Design the hub of a small wheel for a 28.5 kg wheeled case. A soft TPU tyre, 6 mm thick, is moulded straight onto the hub, and brings the wheel to 76 mm across and 24 mm wide. The tyre must not creep sideways off the hub.

Inside run two 608 ball bearings, 22 mm across and 7 wide, on an 8 mm axle. A 12 mm spacer, 4.5 mm long, keeps their inner rings apart, and their outer rings must sit at the same distance. The wheel turns between two cheeks 28 mm apart.

At a kerb, one wheel can carry the whole case: 28.5 × 9.81 = 280 N. Otherwise it rolls at walking pace, 1.5 m/s, through puddles and grit, between −10 and 40 °C. With two wheels per case, we need 2,400 hubs a year.

Glass-filled nylon is stiff enough to hold bearings and can be moulded in thin, even sections, so the hub is a boss and a rim joined by a 3 mm web. Six ribs on each face of the web stiffen it against side loads.

The rim is 64 mm across, which leaves the tyre its 6 mm. A bead 1.5 mm high runs round its middle; the tyre is moulded over it and so can't slide off sideways.

The bearing seats are moulded with 0.5 mm of stock on the radius and then bored, because a moulded seat has draft and shrinks unevenly. Bored to 21.92 mm, they hold the 22 mm outer rings by a press fit. At the full 280 N, the seats see 280 / (2 × 22 × 7) = 0.9 MPa.

Between the seats, a shoulder 4.5 mm wide matches the spacer, so the bearings aren't forced against each other. Its 19 mm bore clears the 12 mm spacer.

The part in CadQuery (millimetres):

```python
"""Wheel hub."""

import cadquery as cq

WHEEL_D, WHEEL_W, TYRE_T, WEB_T, SPOKES = 76, 24, 6, 3, 6
BEARING_D = 22
BEARING_W = 7
SPACER_L = 4.5
SEAT_D, SEAT_STOCK, SEAT_CHAMFER, HUB_BORE, HUB_HALF = BEARING_D - 0.08, 0.5, 0.5, 19, SPACER_L / 2 + BEARING_W + 1


def both_faces(half):
    return [*half, *((r, -z) for r, z in half[::-1])]


def turned(profile):
    """A piece of revolution about Z, from corners (r, z)."""
    return cq.Workplane("XZ").polyline(profile).close().revolve(360, (0, 0), (0, 1))


def hub_rim():
    """One half of the hub's outside, with the bead that keys the tyre."""
    r = WHEEL_D / 2 - TYRE_T
    return [(r - 0.2, WHEEL_W / 2), (r, 2), (r + 1.5, 1.5)]


def hub_moulding():
    """A boss and a rim on a ribbed web, with stock in the bearing seats."""
    seat, boss, ring = SEAT_D / 2 - SEAT_STOCK, SEAT_D / 2 + 2.8, WHEEL_D / 2 - TYRE_T - 2.6
    half = [
        (HUB_BORE / 2, SPACER_L / 2),
        (seat, SPACER_L / 2),
        (seat + 0.1, HUB_HALF),
        (boss, HUB_HALF),
        (boss + 0.2, WEB_T / 2),
        (ring - 0.2, WEB_T / 2),
        (ring, WHEEL_W / 2),
        *hub_rim(),
    ]
    # the corners where the web meets the boss and the rim
    web_corners = cq.selectors.BoxSelector((-ring, -ring, -2), (ring, ring, 2), boundingbox=True)
    body = turned(both_faces(half)).edges("%CIRCLE").edges(web_corners).fillet(0.8)
    spokes = (
        cq.Workplane("XY")
        .polarArray((ring + boss) / 2, 0, 360, SPOKES)
        .rect(ring - boss + 2, 0.6 * WEB_T)
        .extrude(HUB_HALF - 2, both=True, taper=1)
    )
    return body.union(spokes)


seat = turned([
    (0, SPACER_L / 2),
    (SEAT_D / 2, SPACER_L / 2),
    (SEAT_D / 2, HUB_HALF - SEAT_CHAMFER),
    (SEAT_D / 2 + SEAT_CHAMFER, HUB_HALF),
    (0, HUB_HALF),
])
result = hub_moulding().cut(seat).cut(seat.mirror("XY"))  # bored for bearings 608
```
